The stand of a laboratory coater has four upright posts. This member joins a front post to a rear one, at three heights on each side. One design serves all six places.

- The post faces are 580 mm apart. Each has a slot 8.2 mm wide between lips 4.3 mm thick, on the centre line of a 40 mm wide strip that the member must not overhang.
- A 6 mm hole through each post, in line with the slot, lets a key in from outside. The joint must be tightened that way.
- At the top, a table lies on the member. It has M6 holes, 10.5 mm deep, 170 mm each side of mid-length.
- Lower down, a shelf and a pump tray rest on the member, held by M6 slot nuts (neck 7.8 mm, body 15 × 4 mm) that must slide to any position.
- Load: 750 N at mid-span.
- 240 a year.

Sliding nuts call for a slot along the whole length, so the rail is standard 40 × 40 slotted profile in 6063-T6, sawn to 580 mm. A plain tube would need a hole for every bracket.

Each end is drilled 8.5 mm, 40 mm deep, and crossed by a 14.2 mm hole 26 mm from the end. A barrel nut sits there, and one M8 screw with its head behind the post's lips draws the rail up square. The key reaches it through the post.

For the table, 6.6 mm holes go right through at 170 mm each side of the middle. An 11 mm opening in the lower lips lets the head of an M6 × 35 screw pass up to the slot's floor, from where it reaches 7 mm into the table. All six rails get these holes, so there is one drilling jig and nothing to mix up.

The outer flanges alone have a section modulus of about 3,500 mm³. At 750 N the stress is 750 × 580 / 4 / 3,500 = 31 MPa.

The part in CadQuery (millimetres):

```python
"""Side rail. z runs along it, from 0 at mid-length; x points up, so the lower lips are at -x."""

from math import radians, tan
import cadquery as cq

PROFILE = 40
SLOT = 8.2
LIP = 4.3
SLOT_DEEP = 12.25
CORE = 6.8
FRAME_Y = 330
BAY_Y = FRAME_Y - PROFILE
BARREL_D, BARREL_IN = 14, 26
TABLE_SCREW_STEP = 170
CLEAR = {2: 2.4, 3: 3.4, 4: 4.5, 5: 5.5, 6: 6.6, 8: 9}
BOTH = (-1, 1)


def drilled(d, deep, z, angle=118):
    """A hole down from height z that ends in the drill's point."""
    tip = d / 2 / tan(radians(angle / 2))
    return (
        cq.Workplane("XZ")
        .polyline([(0, z), (d / 2, z), (d / 2, z - deep), (0, z - deep - tip)])
        .close()
        .revolve(360, (0, 0, 0), (0, 1, 0))
    )


def slotted(z0, z1):
    """Slot 8 profile of one cell."""
    half, length = PROFILE / 2, z1 - z0
    flank = [(half, SLOT / 2), (half - LIP, SLOT / 2), (half - LIP, 10.5), (half - 7, 10.5), (half - SLOT_DEEP, 5.25)]
    section = cq.Workplane("XY", origin=(0, 0, z0))
    body = section.rect(PROFILE, PROFILE).extrude(length).edges("|Z").fillet(3)
    slot = section.polyline(flank + [(x, -y) for x, y in reversed(flank)]).close().extrude(length)
    for turn in (0, 90, 180, 270):
        body = body.cut(slot.rotate((0, 0, 0), (0, 0, 1), turn))
    core = section.circle(CORE / 2).extrude(length)
    corners = section.rarray(PROFILE - 9.6, PROFILE - 9.6, 2, 2).rect(5.6, 5.6).extrude(length)
    return body.cut(core).cut(corners)


half = BAY_Y

end_hole = drilled(8.5, 40, half)
barrels = (
    cq.Workplane("XZ")
    .pushPoints([(0, s * (half - BARREL_IN)) for s in BOTH])
    .circle((BARREL_D + 0.2) / 2)
    .extrude(PROFILE / 2, both=True)
)
table_screws = [(0, s * TABLE_SCREW_STEP) for s in BOTH]
screw_holes = cq.Workplane("YZ").pushPoints(table_screws).circle(CLEAR[6] / 2).extrude(PROFILE / 2, both=True)
screw_heads = (
    cq.Workplane("YZ", origin=(-PROFILE / 2, 0, 0))
    .pushPoints(table_screws)
    .circle(11 / 2)
    .extrude(LIP)
)

result = (
    slotted(-half, half)
    .cut(end_hole)
    .cut(end_hole.mirror("XY"))
    .cut(barrels)
    .cut(screw_holes)
    .cut(screw_heads)
)
```
